Design the push button that locks a pool robot's lid by standing through a hole in its nose. Measure z outward from the front of the catch plate, on the button's axis.
- Lid's hole: oval, 28.8 x 17.8 mm at its narrowest. Two ribs below the button leave room for an oval of 28.4 x 17.4 mm.
- Guide in the plate: 6.3 mm bore at its narrow rear end, z -3.6 to 10, 9.9 mm outside. Two 3.5 mm holes through the plate at x ±9.
- Spring round the guide: 12 mm across, 19 mm long as fitted, pushing 5.6 N, and 10 N when fully pressed.
- Finger face at z 25, sloped back 19° to follow the nose.
- Travel 8.5 mm, then a firm stop.
- Held from behind by a 2.9 mm screw and a 9 mm washer.
- Wet, sandy, never greased. 30,000 a year.

Acetal slides on other plastics without grease and takes up hardly any water, so a moulded acetal button keeps moving in its guide.

It is an oval cup with walls of about 1.8 mm and a 2.1 mm face. The rim ends at z 8.5, so it lands on the catch plate exactly at full travel and no other stop is needed. Outside, the cup tapers from 28.3 x 17.3 mm at the rim, which clears the lid's hole and draws from the mould.

A central stem, 5.7 mm at its tip and thicker toward the face, runs in the guide and takes the retaining screw. Two thin pegs at x ±9 pass through the plate and keep the oval from turning. A narrow web between them ends at z 19 and gives the spring its seat, leaving the cup open round it for water and sand to fall out. The face's edge is rounded by 1 mm for the finger.

The model, in FreeCAD:

```python
"""Button. An oval cup that stands through the lid's nose and so locks it; z points out of the nose, from the catch plate."""

import math
import FreeCAD as App
import Part
from FreeCAD import Vector

DRAFT, SLIM = 1, 0.6  # degrees; SLIM on deep walls, ribs and bores
SIDES = (-1, 1)
SCREW = {2.9: (2.3, 3.3, 6.4), 3.5: (2.8, 3.9, 8), 4.2: (3.4, 4.6, 9.5), 4.8: (3.8, 5.2, 11)}
BUTTON = (28, 17)
BUTTON_FACE_Y = -152.5
BUTTON_LEAN = 19
BUTTON_TRAVEL = 8.5
CATCH_Y = -127.5
CATCH_BACK_Y = -123.85
CATCH_PEG_X = 9
STEM_D = 6
SPRING_LONG = 19


def lean(height, draft=SLIM):
    return height * math.tan(math.radians(draft))


def oblong(us, vs, z):
    (u0, u1), (v0, v1) = us, vs
    return Part.makePolygon([Vector(u0, v0, z), Vector(u1, v0, z), Vector(u1, v1, z), Vector(u0, v1, z), Vector(u0, v0, z)])


def oval(size, z):
    ellipse = Part.Ellipse(Vector(0, 0, z), size[0] / 2, size[1] / 2)
    return Part.Wire([Part.Arc(ellipse, math.radians(a), math.radians(a + 90)).toShape() for a in range(0, 360, 90)])


def block(us, vs, start, end, draft):
    """A drafted pad, rib or pocket with a rectangular root."""
    (u0, u1), (v0, v1), k = us, vs, lean(abs(end - start), draft)
    return Part.makeLoft([oblong(us, vs, start), oblong((u0 + k, u1 - k), (v0 + k, v1 - k), end)], True, True)


def peg(d, at, start, end, draft):
    """A boss, pin or hole, d across at its start."""
    long = abs(end - start)
    return Part.makeCone(d / 2, d / 2 - lean(long, draft), long, Vector(*at, start), Vector(0, 0, end - start))


def slant(drop):
    z = face - drop
    return Part.makeBox(60, 60, 30, Vector(-30, -30, z)).rotated(Vector(0, 0, z), Vector(1, 0, 0), -BUTTON_LEAN)


face, rim, inner = CATCH_Y - BUTTON_FACE_Y, BUTTON_TRAVEL, [d - 3.6 for d in BUTTON]
back = CATCH_Y - CATCH_BACK_Y

button = Part.makeLoft([oval([d + 0.3 for d in BUTTON], rim), oval([d - 1 for d in BUTTON], face + 8)], True, True)
button = button.cut(slant(0))
top = max(button.Faces, key=lambda f: f.CenterOfMass.z)
button = button.makeFillet(1, top.Edges)

hollow = Part.makeLoft([oval([d + 0.4 for d in inner], rim - 1), oval([d - 1 for d in inner], face + 8)], True, True)
button = button.cut(hollow.cut(slant(2.2)))

stem = peg(STEM_D + 0.35, (0, 0), face + 1, back, SLIM)
seat = block((-CATCH_PEG_X, CATCH_PEG_X), (-0.8, 0.8), face - 1, SPRING_LONG, DRAFT)  # seat of the spring
pegs = [peg(3.7, (s * CATCH_PEG_X, 0), face - 1, back + 0.5, 0.7) for s in SIDES]
button = button.multiFuse([stem, seat, *pegs]).removeSplitter()
button = button.cut(slant(0))
button = button.cut(peg(SCREW[2.9][0] + 0.15, (0, 0), back - 1, face - 3, SLIM))

result = button.removeSplitter()
Part.show(result)
```
